This fixed plate backs the friction disc of a holding brake, just behind a motor's potted winding.

Datum: its rubbing face, on the shaft axis; angles seen from the rear.
- Friction ring behind it, 30 to 36.4 mm across, pressed on with 113.6 N; allow 1 Nm. The disc's boss, 25 mm across, turns inside the plate.
- Three spacers, 3.8 mm across, at radius 21, at 96°, 216° and 336°. An M2 screw from the front goes through plate and spacer into the brake body.
- The winding's resin lies 2.35 mm in front of the datum. Plate and screw heads must fit in there.
- Stiff phase leads, 1.3 mm thick, at radius 21.2 (79.5° and 67.7°) and 19.6 (44°); thin leads at radius 23.7, 128°.
- M3 screws at radius 21.8, 30°, 150° and 270°.

Overall diameter up to 49.5 mm. 10,000 a year.

Only 2.35 mm is free, so the plate is 2 mm thick and the M2 heads are countersunk flush, 4.5 mm wide at 90°.

Leads and friction ring compete for the same radius. The ring ends at 18.2 mm and the innermost lead begins at 19.6 − 0.65 = 18.95 mm. I put the channel floors at 18.3 mm, which supports the whole ring and keeps 0.65 mm to the lead. The largest channel runs from 24° to 85° and also passes one M3 screw.

Beside that channel the plate is 4.8 mm wide. Taken as a 36 mm beam between two screws with a third of the load, it sees 38 × 36/8 over 3.2 mm³, about 53 MPa, which plain DC01 carries.

The 27 mm bore clears the turning boss by 1 mm. The plate is stamped, drilled and countersunk in a jig, ground on both faces so that the disc runs flat, and blackened.

The part in OpenSCAD (millimetres):

```openscad
// Counter plate. z points rearward from the front face, where the screw heads sit; the rubbing face, the brief's datum, is at z = 2.

$fn = 96;

FRAME = 55;
BRAKE_D = 49;
CHANNELS = [[24, 82], [122, 156], [264, 276]];  // ways for tie screws and leads: angles
COUNTER_CHANNELS = [[CHANNELS[0][0], 85], CHANNELS[1], CHANNELS[2]];  // roomier, where the phase leads stand stiff out of the resin
COUNTER_CHANNEL_R = 18.3;
COUNTER_T = 2;
PLATE_BORE = 27;
BRAKE_R = 21;  // circle of the spacers and their screws
SPACER_ANGLES = [96, 216, 336];
SPACER_BORE = 2.2;
SUNK_HEAD = 4.5;
CHANNEL_FILLET = 1.5;
eps = 0.01;

function polar(radius, angle) = [radius * cos(angle), radius * sin(angle)];

// A disc with channels in its rim for the tie screws and the leads.
module brake_outline(channels, floor_r) {
    offset(r = -CHANNEL_FILLET) offset(delta = CHANNEL_FILLET)
        offset(r = CHANNEL_FILLET) offset(delta = -CHANNEL_FILLET)
            union() {
                difference() {
                    circle(d = BRAKE_D);
                    for (c = channels)
                        polygon([[0, 0], polar(FRAME, c[0]), polar(FRAME, c[1])]);
                }
                circle(r = floor_r);
            }
}

// Screw hole with a 90 degree countersink in the front face.
module sunk_hole() {
    sink = (SUNK_HEAD - SPACER_BORE) / 2;
    translate([0, 0, -eps])
        cylinder(d = SPACER_BORE, h = COUNTER_T + 2 * eps);
    translate([0, 0, -eps])
        cylinder(r1 = SUNK_HEAD / 2 + eps, r2 = SPACER_BORE / 2, h = sink + eps);
}

difference() {
    linear_extrude(COUNTER_T)
        brake_outline(COUNTER_CHANNELS, COUNTER_CHANNEL_R);
    translate([0, 0, -eps])
        cylinder(d = PLATE_BORE, h = COUNTER_T + 2 * eps);
    for (a = SPACER_ANGLES)
        translate(polar(BRAKE_R, a))
            sunk_hole();
}
```
